A robot vacuum's dust bin is lifted out for emptying and set back on its air inlet. This seal closes the joint. Sizes in mm, centred on the inlet.

- The duct below ends in a flat ABS face with an opening 64 × 12, corner radius 2.
- The bin's flat floor stops 2.7 above that face, and can be pressed to 2.3. Its own opening is 63.6 × 11.6.
- A frame round the joint leaves a room of 72.8 × 20.8, corner radius 6.4.
- Suction is 800 Pa; the air carries dust and hair.
- The seal may push the bin up with about 15 N at most.
- It stays on the duct when the bin comes out, and must recover after each emptying.
- Quantity: 100,000 a year.

A soft foam ring seals against 800 Pa with little force, and takes up unevenness in two moulded faces.

The opening matches the duct, 64 × 12, so the foam hardly narrows it. The band is 4 wide all round. That makes the outside 72 × 20 and leaves 0.4 to the frame.

The sheet is 4 thick. In place it is squeezed to 2.7, by a third; pressed fully down, by 42%. The ring's area is about 645 mm². Foam that pushes back with 20 kPa at a third gives 645 × 0.020 = 13 N, inside the limit, so a soft grade is needed.

It is flat with plain edges, so a steel-rule die cuts it from sheet. It is bonded to the duct's face.

The model, in CadQuery:

```python
"""Inlet gasket."""

import cadquery as cq

THROAT = (64, 12)
GASKET_W = 4
PORT_GASKET_T = 4


def port_outline(size, grow=0):
    return cq.Sketch().rect(size[0] + 2 * grow, size[1] + 2 * grow).vertices().fillet(2 + grow)


result = (
    cq.Workplane("XY")
    .placeSketch(port_outline(THROAT, GASKET_W))
    .extrude(PORT_GASKET_T)
    .cut(cq.Workplane("XY").placeSketch(port_outline(THROAT)).extrude(PORT_GASKET_T))
)
```
